- Joins a micro servo to the holder of a robot's panning distance sensor; 180° of travel.
- Datum: servo axis, z = 0 on top of the servo case; mm.
- Servo spline: 4.8 across, 20 teeth, z 0.2 to 3.2, with a hole for a 1.7 x 5 tapping screw, head 3.2 x 1.41.
- Holder: a shelf 1.6 thick with its underside at z 8.2, a 7.3 hole on the axis, and two 1.7 x 5 tapping screws from above at 10.5 either side.
- The holder's upright plate passes 4.2 in front of the axis, from z 4.7 up; its side walls are 27.3 apart.
- Worst load: a hand blocks the head and the servo stalls at 0.18 N m.
- Indoors; 10,000 a year.

Moulding forms the fine spline directly, and PA6 is tough enough for it. The socket is 2.7 mm deep with a lead-in. At stall, 0.18 N m / 2.3 mm = 78 N spreads over 20 teeth, about 9 MPa.

The hub is 7.2 mm across. That leaves more than 1 mm of wall round the spline and 0.6 mm to the holder's upright plate. It starts 0.5 mm above the servo case and rises 1 mm into the shelf's hole, which centres the holder; the centre screw's head lies inside it on a 1.5 mm web.

Two arms, 4.4 mm wide and 1.5 mm thick, reach out to the holder screws, each of which takes 0.18 N m / 21 mm = 8.6 N. An arm alone is too thin for a tapping screw, so posts 4 mm across bring the depth to 3.5 mm and carry the shelf. The screws' tips end just inside the arms' underside. At 25.4 mm overall, the arms clear the side walls.

The part in CadQuery (millimetres):

```python
"""Servo horn. Here z = 0 is the arms' underside, 4.7 above the top of the servo case."""

from math import cos, pi, radians, sin, tan
import cadquery as cq

DRAFT = 1  # degrees, on moulded walls
TAP_CLEAR = 1.9
TAP_PILOT = 1.35
AXLE_Z = 34
AXLE_RISE = 12.1
DECK_T = 4
STANDOFF_L = 40
FLOOR_Z = AXLE_Z - AXLE_RISE  # top of the lower deck
CEILING_Z = FLOOR_Z + STANDOFF_L
ROOF_Z = CEILING_Z + DECK_T  # top of the upper deck
PLATE_T = 3
SERVO_CAP = 10.8
SPLINE_D = 4.8
SPLINE_TEETH = 20
SPLINE_H = 3.2
SERVO_Z = ROOF_Z + PLATE_T
HEAD_Z = SERVO_Z + SERVO_CAP + 4.7  # the holder's lower edge; the head's pieces are drawn from here
HORN_HUB_D, HORN_DROP = 7.2, 4.2
HORN_PITCH = 21
HORN_ARM_T = 1.5
SHELF_Z = 3.5


def rounds(points, d, z0, z1, draft=0):
    """Round posts or holes, d across at z0, that narrow by the draft toward z1."""
    height = abs(z1 - z0)
    base, along = cq.Vector(0, 0, 0), cq.Vector(0, 0, 1 if z1 > z0 else -1)
    if draft:
        post = cq.Solid.makeCone(d / 2, d / 2 - height * tan(radians(draft)), height, base, along)
    else:
        post = cq.Solid.makeCylinder(d / 2, height, base, along)
    return cq.Workplane("XY", origin=(0, 0, z0)).pushPoints(points).eachpoint(lambda loc: post.moved(loc))


def polar(r, angle):
    return r * cos(angle), r * sin(angle)


def in_row(ways, pitch):
    return [(k - (ways - 1) / 2) * pitch for k in range(ways)]


CENTRE = [(0, 0)]


def spline_outline(d, z):
    """The 20-tooth spline of an SG90 servo."""
    points = [polar(d / 2 - 0.2 * (k % 2), k * pi / SPLINE_TEETH) for k in range(2 * SPLINE_TEETH)]
    return cq.Workplane("XY", origin=(0, 0, z)).polyline(points).close()


SPLINE_TOP = SERVO_Z + SERVO_CAP + SPLINE_H - HEAD_Z
HORN_SCREWS = [(x, 0) for x in in_row(2, HORN_PITCH)]

result = (
    cq.Workplane("XY")
    .slot2D(HORN_PITCH + 4.4, 4.4)
    .extrude(HORN_ARM_T, taper=DRAFT)
    .union(rounds(CENTRE, HORN_HUB_D, 0, -HORN_DROP, DRAFT))
    .union(rounds(CENTRE, HORN_HUB_D, 0, SHELF_Z + 1, DRAFT))
    .union(rounds(HORN_SCREWS, 4, HORN_ARM_T, SHELF_Z, DRAFT))
    .cut(spline_outline(SPLINE_D, SPLINE_TOP).extrude(-HORN_DROP))
    .cut(rounds(CENTRE, SPLINE_D + 0.6, -HORN_DROP, 0.6 - HORN_DROP, 45))
    .cut(rounds(CENTRE, TAP_CLEAR, SPLINE_TOP, 0))
    .cut(rounds(CENTRE, 4.2, 0, SHELF_Z + 1, -DRAFT))
    .cut(rounds(HORN_SCREWS, TAP_PILOT, 0, SHELF_Z))
)
```
